On a tracked robot, the front idler of each track is pushed forward by an M12 screw. This part holds that screw and carries the plate in which the idler's axle is clamped.

- Datum: the screw's axis, which runs fore and aft, 36 mm out from the hull wall.
- It bridges the 51 mm between the hull wall (8 mm thick) and the axle plate (16 mm thick). Both are weldable steel and may be slotted.
- Inside the hull a cross brace meets the wall at the same spot and uses the inner half of any slot.
- The axle plate's root spans 36 mm below to 60 mm above the axis.
- Load: up to 9 kN rearward from the track, acting 130 mm out from the hull wall.
- Mud and water; painted with the hull.
- 120 a year.

The track pulls far outboard of the wall, so bending at the wall decides the section. The moment is 9 kN × 130 mm = 1,170 N m. A plate 82 mm high and 20 mm thick has a modulus of 82 × 20² / 6 = 5,470 mm³ and sees 214 MPa. In S235 that leaves almost nothing, so I take S355.

It is a flat piece, laser cut and then tapped M12 straight through, which gives the screw 20 mm of thread. The plate reaches from 32 mm below the screw to 50 mm above it, within the axle plate's root.

A 20 mm wide tab on each side locates it for welding. The inner tab goes 3.5 mm into the hull wall, which leaves the other half of the slot to the brace. The outer one goes 12 mm into the axle plate. No fixture has to hold the height.

CAD program (FreeCAD, mm):

```python
"""Tension lug. Its x points up, its y away from the hull."""

import FreeCAD as App
import Part
from FreeCAD import Vector

HULL_HALF = 220
TAB = 20
ARM_T = 15
ARM_X = 272
TENSION_LUG_T = 20
TENSION_LUG_Z = (-32, 50)
TENSION_X = 256
IDLER_PLATE_T = 16
IDLER_PLATE_X = ARM_X + ARM_T - IDLER_PLATE_T


def block(x, y, z):
    """A box between the given pairs of coordinates."""
    return Part.makeBox(x[1] - x[0], y[1] - y[0], z[1] - z[0], Vector(x[0], y[0], z[0]))


BRACE_TAB_Z = TENSION_LUG_Z[1] / 2

lug = block(TENSION_LUG_Z, (HULL_HALF - TENSION_X, IDLER_PLATE_X - TENSION_X), (0, TENSION_LUG_T))
lug = lug.fuse(block((BRACE_TAB_Z - TAB / 2, BRACE_TAB_Z + TAB / 2), (HULL_HALF - TENSION_X - 3.5, IDLER_PLATE_X - TENSION_X + 12), (0, TENSION_LUG_T)))
lug = lug.removeSplitter()
lug = lug.cut(Part.makeCylinder(12 / 2, TENSION_LUG_T))

result = lug
Part.show(result)
```
